Carries a pool robot's lifting cord to its two side plates. One each, 500 a year.

- Datum: the floor under the robot's middle; x forward, y across, z up, in mm.
- Two M6 eye bolts at x 127, y ±27, seated at z 283, each pulled up with 125 N.
- Side plates: inner faces at y ±205.2. M6 bolts at x 51 and 133, z 178, with sleeves 15 long between plate and yoke.
- Between those bolts a drive pulley with its belt turns about x 92, z 148, radius 35.6, at y 180 to 200.
- A socket post, 36 across, rises at x 108, y 0, and should be steadied against the cable's pull.
- Below lies a sealed lid with screw heads up to z 253, which must carry nothing.
- Chlorinated water.

The cord pulls near the middle and the plates hold at the sides: 125 N × 163 mm is 20 N m at each eye. A flat strip of 3 mm stainless, 29 wide, would see 470 MPa. So the front edge is folded down into a web that reaches some 25 mm below the top face, still 5 mm above the lid's screws.

It is one laser-cut blank of 316 with three bends: the web and two legs. No weld sits in chlorinated water.

The legs' outer faces lie at y ±190.2, against the sleeves. There they share their plane with the belt, so each leg is cut out in an arch between its two feet. The arch stays about 2 mm clear of the belt's back.

The top widens into a ring 56 across round the post, with a hole of 36.6. The 0.6 mm of play lets the post pass at assembly and then limits how far the cable can lean it.

The model, in CadQuery:

```python
"""Yoke. The solid's z = 0 is the underside of its top sheet, 280 above the floor; x and y are the brief's."""

import cadquery as cq

PLATE_Y = 205.2
DRIVE_AT = (92, 148)
ARM_X = 108
PEDESTAL_D = 36
EYE_AT = (127, 27)
YOKE_X, YOKE_Z, YOKE_T, YOKE_WEB, YOKE_RING, YOKE_PLAY = (108, 137), 280, 3, 19, 56, 0.6
YOKE_SLEEVE, YOKE_BOLT_X, YOKE_BOLT_Z, YOKE_ARCH = (12, 15), 41, 178, [(32, 168), (20, 188)]  # each leg straddles a drive pulley
SIDES = (-1, 1)


def both_sides(half):
    """An outline that is symmetric about x, from its half at +y."""
    return half + [(x, -y) for x, y in reversed(half)]


YOKE_BOLTS = [(DRIVE_AT[0] + side * YOKE_BOLT_X, YOKE_BOLT_Z) for side in SIDES]
YOKE_LEG_Y = PLATE_Y - YOKE_SLEEVE[1]
EYES = [(EYE_AT[0], side * EYE_AT[1]) for side in SIDES]


def yoke_base():
    """The flat top sheet, with the pedestal's ring and the cord's eyes."""
    t, (rear, front) = YOKE_T, YOKE_X
    root, corner = YOKE_LEG_Y - 2 * t, front - 2 * t
    points = both_sides([(rear, root), (corner, root), (corner, root - 2 * t), (front, root - 2 * t)])
    ring = cq.Workplane("XY").center(ARM_X, 0).circle(YOKE_RING / 2).extrude(t)
    base = cq.Workplane("XY").polyline(points).close().extrude(t).union(ring)
    base = (
        base.edges("|Z")
        .filter(lambda e: abs(e.Center().x - rear) < 0.1 and abs(e.Center().y) < YOKE_RING)
        .fillet(6)
    )
    for places, d in (([(ARM_X, 0)], PEDESTAL_D + YOKE_PLAY), (EYES, 6.4)):
        base = base.cut(cq.Workplane("XY").pushPoints(places).circle(d / 2).extrude(t))
    return base


def yoke_web():
    """The front flange and its bend, of inside radius t."""
    t, front = YOKE_T, YOKE_X[1]
    half = YOKE_LEG_Y - 4 * t
    bend = (
        cq.Workplane("YZ", origin=(front, 0, 0))
        .center(0, t / 2)
        .rect(2 * half, t)
        .revolve(90, (0, -1.5 * t), (1, -1.5 * t))
    )
    web = (
        cq.Workplane("YZ", origin=(front + t, 0, -t - YOKE_WEB / 2))
        .rect(2 * half, YOKE_WEB)
        .extrude(t)
        .edges("|X")
        .edges("<Z")
        .fillet(3)
    )
    return web.union(bend)


def yoke_leg():
    """The leg at +y and its bend, of inside radius t."""
    t, (rear, front) = YOKE_T, YOKE_X
    root, corner, bent_at = YOKE_LEG_Y - 2 * t, front - 2 * t, YOKE_Z - t
    x, wide, foot = DRIVE_AT[0], YOKE_BOLT_X + 11, YOKE_ARCH[0][1]
    arch = [(x + u, z) for u, z in YOKE_ARCH] + [(x - u, z) for u, z in reversed(YOKE_ARCH)]
    points = [(corner, bent_at), (corner, bent_at - 12), (x + wide, YOKE_BOLT_Z + 12), (x + wide, foot), *arch, (x - wide, foot), (x - wide, YOKE_BOLT_Z + 8), (rear, bent_at - 12), (rear, bent_at)]
    bend = (
        cq.Workplane("XZ", origin=(0, root, 0))
        .polyline([(rear, 0), (corner, 0), (corner, t), (rear, t)])
        .close()
        .revolve(90, (1, -t), (0, -t))
    )
    floor = (0, YOKE_LEG_Y, -YOKE_Z)
    leg = (
        cq.Workplane("XZ", origin=floor)
        .polyline(points)
        .close()
        .extrude(t)
        .edges("|Y")
        .filter(lambda e: e.Center().z < -t - 1)
        .fillet(4)
    )
    bolts = cq.Workplane("XZ", origin=floor).pushPoints(YOKE_BOLTS).circle(6.2 / 2).extrude(t)
    return leg.cut(bolts).union(bend)


def yoke_sheet():
    """It takes the lifting cord to the side plates, and its ring steadies the pedestal against the cable's pull.."""
    leg = yoke_leg()
    return yoke_base().union(yoke_web()).union(leg).union(leg.mirror("XZ"))


result = yoke_sheet()
```
